Centre block of a two-jaw air gripper, 600 a year. Datum: its centre; jaws travel along y.

- Room: 60 mm in x, 45 mm in z; closed jaws stand at y = ±29.4.
- Two pistons meet at y = 0 and seal in a 22.2 mm bore along y.
- Cylinder caps, 24 mm seat, fill y = ±19.1 to ±27.8. Circlips for a 25 mm bore hold them. Each takes air at y = ±20.8.
- Eight bushes, 11.11 × 7.94 mm, at x = ±17.8, z = ±11.4, near both ends; a 12.7 × 2.4 mm wiper outside each. Four 9.5 mm shafts run right through them; the two at x = −17.8 carry racks that mesh with the pinion.
- Pinion, 16 × 6 mm, on the x axis, middle at x = −18. Its 3 mm pin needs support at the inner end; a cap with a 19 mm rim closes the pocket.
- Two M5 air fittings, 4 mm thread: one feeds between the pistons, one both caps.
- M5 screws and 4 mm dowels mount it by −x or −z; an M3 sensor bracket goes on +z.
- 7 bar; each jaw tilts with 30.4 N m.

The block has to hold bores in line from both ends and keep air in. I mill it from 6061-T6 bar: 600 a year would not repay a casting die, and the bores need machining anyway. Hard anodising gives the seals a wear-resistant bore.

The caps end at 27.8 mm, so the body is 56 mm long. Its section is 50.8 × 38.1 mm. That leaves 1.3 mm outside the wiper seats, and 0.8 mm where the top is lowered 0.5 mm for the sensor bracket.

One port drills straight down between the pistons. The other meets a 3.3 mm gallery at x = −8.3, z = 13.6, which runs the full length past the bore. A second cross drilling, plugged at the top, takes its air to the far cap.

The pinion pocket is 16.5 mm wide, with a reamed 3.01 mm hole in its floor for the pin. A 30° lead-in from the 25 mm mouth to the 24 mm seat lets each cap's seal enter uncut.

The part in build123d (millimetres):

```python
"""Body."""

import math
from build123d import *

WIDTH = 50.8
HEIGHT = 38.1
BODY_L = 56
STROKE = 12.7  # of each jaw
EDGE_BREAK = 0.2
LEAD = 0.3  # lead-in of the cylinder's mouth and the seats of wipers and bushes
SMALL_LEAD = 0.2  # on narrow lands
SEAL_SLOPE = math.tan(math.radians(30))  # of the lead-ins that a seal passes
DRILL_POINT = 118
PITCH = {3: 0.5, 4: 0.7, 5: 0.8}  # ISO metric coarse
THREAD_MOUTH = 0.15  # countersink beyond the major diameter
BODY_END = BODY_L / 2
GUIDE_X = 17.8
GUIDE_Z = 11.4
GUIDES = [(sx * GUIDE_X, sz * GUIDE_Z) for sx, sz in ((-1, 1), (1, 1), (1, -1), (-1, -1))]
BUSH_OD = 11.11
BUSH_L = 7.94
WIPER_SEAT_D = 12.7  # for a 3/8 x 1/2 x 3/32 inch wiper
WIPER_L = 2.4
WIPER_SUNK = 0.1
WIPER_SEAT_DEPTH = WIPER_L + WIPER_SUNK
BUSH_SEAT_DEPTH = WIPER_SEAT_DEPTH + WIPER_SUNK + BUSH_L
GUIDE_RELIEF_D = 10  # between the bushes
OIL_HOLE_D = 1.4  # feeds the back of each bush
OIL_HOLE_Y = 19.3
BORE = 22.2
BORE_LEAD = 0.7  # length of its lead-in
PISTON_BOSS = 0.8
PISTON_HEAD_L = 4.1
PISTON_BACK = PISTON_BOSS + PISTON_HEAD_L
BUMPER_L = 1.5
CAP_CLIP = dict(bore=25, thick=1.2, groove=26.2, slot=1.3, lug=4.5, back=2.7, gap=5.2)
COVER_CLIP = dict(bore=19, thick=1, groove=20, slot=1.1, lug=4.1, back=2.2, gap=5)
CAP_Y = PISTON_BACK + BUMPER_L + STROKE
CAP_SEAT_D = 24
CAP_MOUTH_D, CAP_MOUTH_DEPTH = CAP_CLIP["bore"], 3.5  # wider than the cap's seal, which passes the circlip groove untouched
CAP_LEAD_D = 24.8  # of the lead-in from mouth to seat
CAP_LEAD = (CAP_LEAD_D - CAP_SEAT_D) / 2 / SEAL_SLOPE
CAP_PLAY = 0.15  # to the step in the bore; the air holds the cap against its circlip
CAP_SEAT_DEPTH = BODY_END - CAP_Y + CAP_PLAY
CAP_RIM_L = 5.9  # leaves DIN 472's edge of 1.8 outside the circlip
CAP_CLIP_Y = CAP_Y + CAP_RIM_L
PORT_THREAD, PORT_DEPTH = 5, 6  # for push-in fittings with 4 mm of thread
AIR_X = -8.3
AIR_Y = 21
AIR_D = 2
AIR_DEPTH = 12
PLUG_THREAD = 3
PLUG_DEPTH = 4
GALLERY_Z = 13.6
GALLERY_THREAD, GALLERY_THREAD_DEPTH = 4, 4.3  # it is drilled from both ends with its plugs' tap drill
STRIP_X = 4
STRIP_DEPTH = 0.5
SENSOR_THREAD, SENSOR_DEPTH = 3, 6
SENSOR_HOLES = [(8.6, 22.2), (8.6, -13.5)]
MOUNT_THREAD = 5
MOUNT_DOWEL_D, MOUNT_DOWEL_DEPTH = 4, 5
NARROW_SCREWS_Y, NARROW_DEPTH = 22.5, 9
NARROW_DOWELS_Y = 14.5
BROAD_X, BROAD_Y, BROAD_DEPTH = 7.5, 14, 6.5
BROAD_SCREWS = [(sx * BROAD_X, sy * BROAD_Y) for sx, sy in ((-1, -1), (1, -1), (1, 1), (-1, 1))]
BROAD_DOWELS = [(0, -BROAD_Y), (0, BROAD_Y)]
REAM_STOCK = 0.2
REAM_RUNOUT = 0.5
PINION_L = 6
PINION_DEPTH = 4.4
PINION_PLAY = 0.15
NEEDLE_BORE = 3
PIN_HOLE = NEEDLE_BORE + 0.01  # in the pocket's floor: it carries the pin's inner end, which slips in
PIN_SEAT = 2.3
POCKET_D = 16.5
POCKET_DEPTH = PINION_DEPTH + PINION_L + PINION_PLAY
COVER_SEAT_D = COVER_CLIP["bore"]
COVER_SEAT_DEPTH = 2.45
COVER_FLANGE = 0.7
COVER_PLAY = 0.1
COVER_CLIP_DEPTH = COVER_SEAT_DEPTH - COVER_FLANGE - COVER_PLAY  # this circlip bears no thrust; its edge is 0.65, not DIN 472's 1.5


def core(d):
    """Tap drill of a metric thread."""
    return round(d - PITCH[d], 2)


def drilled_depth(d, depth):
    """Full-diameter depth of the tap drill under a thread."""
    return depth + 1.6 * PITCH[d]


def point(d):
    """Length of a drill's point."""
    return d / 2 / math.tan(math.radians(DRILL_POINT / 2))


def turned(*corners):
    """A solid of revolution about z through (diameter, z) corners."""
    with BuildPart() as solid:
        with BuildSketch(Plane.XZ):
            Polygon(*[(d / 2, z) for d, z in corners], align=None)
        revolve(axis=Axis.Z)
    return solid.part


def drilled(d, depth):
    return turned((0, 0), (d, 0), (d, -depth), (0, -depth - point(d)))


def bored(d, depth, lead=LEAD):
    return turned((0, 0), (d + 2 * lead, 0), (d, -lead), (d, -depth), (0, -depth))


def tapped(d, depth):
    end = drilled_depth(d, depth)
    return turned((0, 0), (d + 2 * THREAD_MOUTH, 0), (d, -THREAD_MOUTH), (d, -depth), (core(d), -depth), (core(d), -end), (0, -end - point(core(d))))


def reamed(d, depth):
    pilot, end = d - REAM_STOCK, depth + REAM_RUNOUT
    return turned((0, 0), (d + 2 * SMALL_LEAD, 0), (d, -SMALL_LEAD), (d, -depth), (pilot, -depth), (pilot, -end), (0, -end - point(pilot)))


def groove(size, z, rim):
    """The ring that a groove (diameter, width), centred on z, takes out as far as the diameter rim."""
    d, width = size
    return turned((d, z - width / 2), (rim, z - width / 2), (rim, z + width / 2), (d, z + width / 2))


def clip_groove(clip, rim):
    """The groove of a circlip that stands on z = 0 and bears on the groove's outer wall."""
    return groove((clip["groove"], clip["slot"]), clip["thick"] - clip["slot"] / 2, rim)


def sink(tool, way, places):
    """Cuts a hole's shape at each place in a face that looks along way."""
    with Locations(*[Location(Plane(place, z_dir=way)) for place in places]):
        add(tool, mode=Mode.SUBTRACT)


top, side = HEIGHT / 2, WIDTH / 2
with BuildPart() as body:
    Box(WIDTH, BODY_L, HEIGHT)
    with Locations((STRIP_X, 0, top)):
        Box(WIDTH, BODY_L, STRIP_DEPTH, align=(Align.MIN, Align.CENTER, Align.MAX), mode=Mode.SUBTRACT)
    step = body.edges().filter_by(Axis.Y).filter_by_position(Axis.X, STRIP_X - 1, STRIP_X + 1)
    chamfer(body.edges() - step, EDGE_BREAK)

    # From each end: cylinder with cap seat, mouth and circlip groove, seats of wipers and bushes, and the air gallery
    seat = CAP_SEAT_DEPTH
    cylinder = turned((0, 0), (CAP_MOUTH_D + 2 * LEAD, 0), (CAP_MOUTH_D, -LEAD), (CAP_MOUTH_D, -CAP_MOUTH_DEPTH),
                      (CAP_LEAD_D, -CAP_MOUTH_DEPTH), (CAP_SEAT_D, -CAP_MOUTH_DEPTH - CAP_LEAD), (CAP_SEAT_D, -seat),
                      (BORE + 2 * BORE_LEAD * SEAL_SLOPE, -seat), (BORE, -seat - BORE_LEAD), (BORE, -BODY_END), (0, -BODY_END))
    for s in (-1, 1):
        way, y = (0, s, 0), s * BODY_END
        sink(cylinder, way, [(0, y, 0)])
        sink(clip_groove(CAP_CLIP, BORE), way, [(0, s * CAP_CLIP_Y, 0)])
        sink(bored(WIPER_SEAT_D, WIPER_SEAT_DEPTH), way, [(x, y, z) for x, z in GUIDES])
        sink(bored(BUSH_OD, BUSH_SEAT_DEPTH - WIPER_SEAT_DEPTH), way, [(x, y - s * WIPER_SEAT_DEPTH, z) for x, z in GUIDES])
        sink(drilled(GUIDE_RELIEF_D, BODY_END), way, [(x, y, z) for x, z in GUIDES])
        sink(tapped(GALLERY_THREAD, GALLERY_THREAD_DEPTH), way, [(AIR_X, y, GALLERY_Z)])
        sink(drilled(core(GALLERY_THREAD), BODY_END), way, [(AIR_X, y, GALLERY_Z)])

    # Top: both ports, the plugged cross drilling, and the sensor bracket's threads
    opening, closing, plugged = (0, 0, top), (AIR_X, -AIR_Y, top), (AIR_X, AIR_Y, top)
    sink(tapped(PORT_THREAD, PORT_DEPTH), (0, 0, 1), [opening, closing])
    sink(tapped(PLUG_THREAD, PLUG_DEPTH), (0, 0, 1), [plugged])
    sink(drilled(AIR_D, AIR_DEPTH), (0, 0, 1), [opening, closing, plugged])
    sink(tapped(SENSOR_THREAD, SENSOR_DEPTH), (0, 0, 1), [(x, y, top - STRIP_DEPTH) for x, y in SENSOR_HOLES])

    # Narrow faces: an oil hole to each bush
    for s in (-1, 1):
        sink(drilled(OIL_HOLE_D, side - GUIDE_X), (s, 0, 0), [(s * side, y, z) for y in (-OIL_HOLE_Y, OIL_HOLE_Y) for z in (-GUIDE_Z, GUIDE_Z)])

    # Pinion pocket with its cap's seat, circlip groove and pin hole
    way = (-1, 0, 0)
    sink(bored(COVER_SEAT_D, COVER_SEAT_DEPTH, SMALL_LEAD), way, [(-side, 0, 0)])
    sink(clip_groove(COVER_CLIP, POCKET_D), way, [(COVER_CLIP_DEPTH - side, 0, 0)])
    sink(bored(POCKET_D, POCKET_DEPTH - COVER_SEAT_DEPTH, SMALL_LEAD), way, [(COVER_SEAT_DEPTH - side, 0, 0)])
    sink(bored(PIN_HOLE, PIN_SEAT, SMALL_LEAD), way, [(POCKET_DEPTH - side, 0, 0)])
    sink(bored(NEEDLE_BORE - REAM_STOCK, PIN_SEAT + REAM_RUNOUT, SMALL_LEAD), way, [(POCKET_DEPTH - side, 0, 0)])

    # Narrow and broad mounting faces
    sink(tapped(MOUNT_THREAD, NARROW_DEPTH), way, [(-side, s * NARROW_SCREWS_Y, 0) for s in (-1, 1)])
    sink(reamed(MOUNT_DOWEL_D, MOUNT_DOWEL_DEPTH), way, [(-side, s * NARROW_DOWELS_Y, 0) for s in (-1, 1)])
    sink(tapped(MOUNT_THREAD, BROAD_DEPTH), (0, 0, -1), [(x, y, -top) for x, y in BROAD_SCREWS])
    sink(reamed(MOUNT_DOWEL_D, MOUNT_DOWEL_DEPTH), (0, 0, -1), [(x, y, -top) for x, y in BROAD_DOWELS])

result = body.part
```
